- The front door of a robot's control cabinet in a press shop; IP54, opened often, 150 a year.
- Datum: middle of the opening's width, heights from the floor, seen from outside.
- Opening: 486 mm wide, from 315 to 900 mm high. Self-adhesive foam lines its edges, 3 mm thick (5 mm along the bottom) and 11 mm deep, starting 2 mm behind the front face.
- Two hinges on the left at heights 414 and 746. Each takes two M4 screws, 225 mm left and 36 mm apart.
- Quarter-turn latch: 16 mm barrel 183 mm right at height 528, with a 6 mm locating peg 50 mm above it.
- Two 120 mm fans behind, filters in front, 106 mm left and right at height 700. Each needs a 116 mm opening and four M4 screws on a 105 mm square.

A flat sheet has no edge to press the foam, so the door is a shallow tray: 2 mm DC01, laser cut, with a 15 mm lip folded back on all four sides. The foam lies between 2 and 13 mm behind the face, so the lip covers its full depth. The lip also stiffens the sheet around the two fan openings.

Outside it measures 482 x 580 mm. That leaves 2 mm at the sides and top, where the foam is squeezed by a third, and 3 mm at the bottom, where it is thicker.

Two millimetres hold fewer than three turns of an M4 thread. The four hinge holes are therefore 5.4 mm, for self-clinching nuts. The fan screws pass through plain 4.5 mm holes into the filters' frames. The reliefs at the folded corners, 5 mm square and 6 mm deep, would leak, and are too wide for a weld bead alone. A steel block of that size is welded into each before painting.

The part in CadQuery (millimetres):

```python
"""Door, seen from outside with y up. The origin is the middle of its outer face, 608 mm above the floor; the lip points to -z."""

import math
import cadquery as cq

CLEARANCE = {4: 4.5}
CLINCH = {4: (5.4, 7.9, 2)}  # self-clinching nuts: hole, body, height


def square(pitch, at=(0, 0)):
    return [(at[0] + u, at[1] + v) for u in (-pitch / 2, pitch / 2) for v in (-pitch / 2, pitch / 2)]


WIDTH = 566
POST = (80, 40)
LINTEL = 900  # upper edge of the frame's opening
END_OPENING = WIDTH - 2 * POST[1]
SHEET = 2
PANEL_GAP = 2
PANEL_LIP = 15
DOOR_SILL, DOOR_GAP = 317, 3
DOOR = (END_OPENING - 2 * PANEL_GAP, LINTEL - PANEL_GAP - DOOR_SILL - DOOR_GAP + PANEL_GAP)
DOOR_Z = LINTEL - PANEL_GAP - DOOR[1] / 2
FAN_PITCH = 105
FAN_HOLE = 116
DOOR_GRILLES = ((-106, 700), (106, 700))
HINGE_ZS = (414, 746)
HINGE_X = -END_OPENING / 2 + PANEL_GAP / 2
HINGE_REACH, HINGE_PITCH = 17, 36  # screws: from the pin, and apart
LATCH_AT = (183, 528)
LATCH_BARREL = 16
LATCH_PEG = 50

HINGE_SCREW_ZS = [z + step for z in HINGE_ZS for step in (-HINGE_PITCH / 2, HINGE_PITCH / 2)]
HINGE_NUTS = [(HINGE_X + HINGE_REACH, z - DOOR_Z) for z in HINGE_SCREW_ZS]

radius = SHEET
zone = radius + SHEET
reach_x, reach_y = [side / 2 - zone - SHEET / 2 for side in DOOR]


def flange(edge, reach, wing):
    """A bend and its lip along the +X edge, with wings beyond the reliefs."""
    x, diagonal = edge - zone, math.sqrt(0.5)
    lip = (
        cq.Workplane("XZ")
        .moveTo(x, 0)
        .threePointArc((x + zone * diagonal, -zone + zone * diagonal), (edge, -zone))
        .lineTo(edge, -PANEL_LIP)
        .lineTo(edge - SHEET, -PANEL_LIP)
        .lineTo(edge - SHEET, -zone)
        .threePointArc((x + radius * diagonal, -zone + radius * diagonal), (x, -SHEET))
        .close()
        .extrude(reach, both=True)
    )
    wings = cq.Workplane("XY").box(
        SHEET, 2 * (reach + wing), PANEL_LIP - zone - SHEET, centered=(True, True, False)
    ).translate((edge - SHEET / 2, 0, -PANEL_LIP))
    return lip.union(wings)


# What stays flat, with a relief at both ends of each bend.
piece = (
    cq.Workplane("XY")
    .rect(DOOR[0] - 2 * zone, 2 * reach_y)
    .extrude(-SHEET)
    .union(cq.Workplane("XY").rect(2 * reach_x, DOOR[1] - 2 * zone).extrude(-SHEET))
)

fans = [(x, z - DOOR_Z) for x, z in DOOR_GRILLES]
u, v = LATCH_AT[0], LATCH_AT[1] - DOOR_Z
for points, d in (
    (fans, FAN_HOLE),
    ([p for at in fans for p in square(FAN_PITCH, at)], CLEARANCE[4]),
    ([(u, v)], LATCH_BARREL + 0.4),
    ([(u, v + LATCH_PEG)], 6.4),
    (HINGE_NUTS, CLINCH[4][0]),
):
    piece = piece.cut(cq.Workplane("XY").pushPoints(points).circle(d / 2).extrude(-SHEET))

side_flange = flange(DOOR[0] / 2, reach_y, SHEET * 1.5 - 0.4)
end_flange = flange(DOOR[1] / 2, reach_x, zone + SHEET / 2)
for part, angle in ((side_flange, 0), (side_flange, 180), (end_flange, 90), (end_flange, 270)):
    piece = piece.union(part.rotate((0, 0, 0), (0, 0, 1), angle))

result = piece
```
